An electric motor on an aircraft's nose needs a mounting plate inside a thin plastic cowl. From the motor's axis: the motor has four M3 threads on a 25 mm circle, in a foot 4 mm thick. The cowl offers a round seat of 63.2 mm, a ledge in front of it with a 53.4 mm opening, and a key 4.8 mm wide that reaches in to 29.1 mm radius. Three 2 mm motor leads pass at 16.5 mm radius, midway between two screws, and cooling air must flow through. Torque peaks at 0.4 N m and forward thrust at about 15 N; the motor runs hot. Eight are wanted yearly.

Screws clamped on plastic beside a hot motor would loosen as it creeps, so the plate is aluminium 6061-T6, laser-cut and deburred. At 2.5 mm thick it lets M3 x 6 screws reach 3.5 mm into the 4 mm foot without coming through.

The disc is 63 mm across and goes in from behind. Thrust then pulls it against the ledge, and the glue only has to keep it there. A 5 mm notch in the rim takes the key. At 30 mm radius the peak torque is 13 N, or about 2 MPa on the key's side.

Four 18 mm holes between the screws pass air and leads and save weight. They leave spokes 9.6 mm wide at the narrowest and a 3 mm rim. Each screw hole keeps about 3 mm of metal on either side. There is a 10 mm hole in the centre.

The part in CadQuery (millimetres):

```python
"""Firewall."""

import cadquery as cq

M3_CLEAR = 3.4
FIREWALL_T = 2.5
FIREWALL_D = 63
FIREWALL_KEY = 5
MOTOR_HOLES = 25

result = (
    cq.Workplane("XY")
    .circle(FIREWALL_D / 2)
    .circle(5)
    .extrude(FIREWALL_T)
    .cut(
        cq.Workplane("XY")
        .center(0, FIREWALL_D / 2)
        .rect(FIREWALL_KEY, FIREWALL_KEY)
        .extrude(FIREWALL_T)
    )
    .cut(
        cq.Workplane("XY")
        .polarArray(MOTOR_HOLES / 2, 0, 360, 4)  # the motor's four M3 on 25 mm
        .circle(M3_CLEAR / 2)
        .extrude(FIREWALL_T)
    )
    .cut(
        cq.Workplane("XY")
        .polarArray(19.5, 45, 360, 4)
        .circle(9)
        .extrude(FIREWALL_T)
    )
)
```
